A clamp collar is bonded on the end of a steel tube, and this pin backs the bond, so that the collar can neither turn nor pull off if the bond fails. The tube's wall is 1.2 mm thick, with a 4.1 mm hole. The collar, a zinc casting, has a 4.0 mm hole in line with it, which starts from a flat-bottomed recess 8 mm across. Measured from the tube's bore, the recess floor lies 5.1 mm out.

A second tube slides inside the first, so nothing may stand into the bore. The worst load is 200 N along the tube. The pin goes in from outside in one stroke and is never removed. Two are used in each stand, 40,000 a year.

The pin has to fill the hole in a thin wall, yet never reach the sliding tube behind it. A head settles that: it lands on the recess floor, and the 5 mm shank then ends 0.1 mm short of the bore, however hard it is driven.

The tip is flat with only a 0.15 mm chamfer, because a long point would waste the 1.2 mm wall. About 0.95 mm of full diameter bears on the tube: 200 N / (4 x 0.95 mm) is 53 MPa.

The shank is 4.02 mm across and knurled where it sits in the casting, so it grips the 4.0 mm hole. The 7 mm head, 1.5 mm thick, fits the 8 mm recess.

It is cold-headed from C10C wire, which makes head and shank without waste, and zinc-plated.

The model, in CadQuery:

```python
"""Collar pin. A knurled drive pin with a flat tip; the knurl is drawn plain.

The tip lies on z = 0, which is 0.1 mm out from the tube's bore, and z points outward, to the head.
"""

import cadquery as cq

COLLAR_PIN_D, COLLAR_PIN_L, COLLAR_PIN_EDGE, COLLAR_PIN_TIGHT = 4, 5, 0.15, 0.02
COLLAR_PIN_HEAD, COLLAR_PIN_HEAD_H = 7, 1.5  # its head stops it short of the tube's bore
COLLAR_PIN_STEPS = ((COLLAR_PIN_D + COLLAR_PIN_TIGHT, COLLAR_PIN_L), (COLLAR_PIN_HEAD, COLLAR_PIN_HEAD_H))


def stepped(*steps, edge=0.5):
    """A headed piece along z: (diameter, length) from z = 0 upward, chamfered at both ends."""
    part = cq.Workplane("XY")
    z = 0
    for d, length in steps:
        part = part.union(cq.Workplane("XY", origin=(0, 0, z)).circle(d / 2).extrude(length))
        z += length
    return part.faces("<Z or >Z").edges().chamfer(edge)


result = stepped(*COLLAR_PIN_STEPS, edge=COLLAR_PIN_EDGE)
```
